A turning shaft and a toothed bar beside it move up and down as one frame. Design the link at their lower ends.

Datum: the shaft's axis in the link's upper face; x towards the bar, y to the back.

- Shaft: turns in a pressed flanged bush, 14 mm outside, 9 mm long with its flange, which is 20 × 1 mm and lies on the upper face.
- Bar: axis at x 33, 11.9 mm round, its end 3 mm below the upper face. The last 10 mm have flats 9.95 mm apart, facing ±x, and an M5 thread in the end.
- Stop buffer: 10 mm across, at x 33, y 11.5, standing level with the bar's end on an M4 stud 6 mm long.

A motor passes at y −17.7 and a wall stands at y 26. In a stall the bar pulls with 109 N against the shaft. Indoor use; 1,700 a year.

The link is a short cantilever: 109 N on a 33 mm lever. It also has to hold the shaft and the bar parallel, so the bush seat and the bar's slot are milled in one piece of 6061 flat bar.

The plate is 8 mm thick. A slot 10 mm wide and 3 mm deep takes the bar's flats and keeps the frame square, and one M5 screw clamps it through the 5 mm floor. That floor is the weakest place: even across the holes for the screw and the stud, 109 × 33 / (15.5 × 5² / 6) = 56 MPa, far below yield.

The head is 24 mm wide round the 14 mm H7 seat, which leaves a 5 mm wall and keeps 5.7 mm from the motor. Behind the bar the plate widens into a heel that reaches y 17. The heel is milled down 3 mm, so the buffer stands level with the bar's end, and it is tapped for the stud.

CAD program (CadQuery, mm):

```python
"""Lower yoke. Origin: the bush's axis in the inner face; the body lies below."""

import cadquery as cq

RACK_X = 33
LEAD_IN = 0.5
CLEAR = {1.6: 1.8, 2: 2.2, 2.5: 2.7, 4: 4.5, 5: 5.5}
YOKE_BUSH = (12, 14, 9, 20, 1)
RACK_SCREW = 5
YOKE_T = 8
YOKE_HEAD_W, YOKE_TAIL_W = 24, 16
YOKE_STEP_X, YOKE_BLEND = 16, 2.5
YOKE_SLOT_W, YOKE_SLOT_DEPTH = 10, 3
HEEL_LEFT, HEEL_BACK, HEEL_R = 26, 17, 5
BUFFER_STUD = 4
BUFFER_Y = 11.5


def yoke_blank():
    """The lower yoke's outline, with the heel on +y, at full thickness."""
    head, tail = YOKE_HEAD_W / 2, YOKE_TAIL_W / 2
    return (
        cq.Workplane("XY")
        .polyline([
            (-head, -head), (YOKE_STEP_X, -head), (YOKE_STEP_X + head - tail, -tail), (RACK_X + tail, -tail),
            (RACK_X + tail, HEEL_BACK), (YOKE_STEP_X + HEEL_BACK - head, HEEL_BACK), (YOKE_STEP_X, head), (-head, head),
        ])
        .close()
        .extrude(-YOKE_T)
        .edges("|Z")
        .filter(lambda e: 0 < e.Center().x < RACK_X or e.Center().y > head + 1)
        .fillet(YOKE_BLEND)
    )


# the buffer stands level with the rack's end
heel_pocket = (
    cq.Workplane("XY", origin=(HEEL_LEFT, YOKE_TAIL_W / 2, -YOKE_SLOT_DEPTH))
    .box(YOKE_HEAD_W, YOKE_HEAD_W, YOKE_SLOT_DEPTH, centered=False)
    .edges("|Z")
    .fillet(HEEL_R)
)

yoke = (
    yoke_blank()
    .moveTo(0, 0)
    .hole(YOKE_BUSH[1])  # H7 seat of the ISO 3547 bush
    .edges(cq.selectors.NearestToPointSelector((0, 0, 0)))
    .chamfer(LEAD_IN)
    .moveTo(RACK_X, 0)
    .rect(YOKE_SLOT_W, YOKE_HEAD_W)
    .cutBlind(-YOKE_SLOT_DEPTH)
    .moveTo(RACK_X, 0)
    .hole(CLEAR[RACK_SCREW])
    .cut(heel_pocket)
    .moveTo(RACK_X, BUFFER_Y)
    .hole(BUFFER_STUD)
)

result = yoke
```
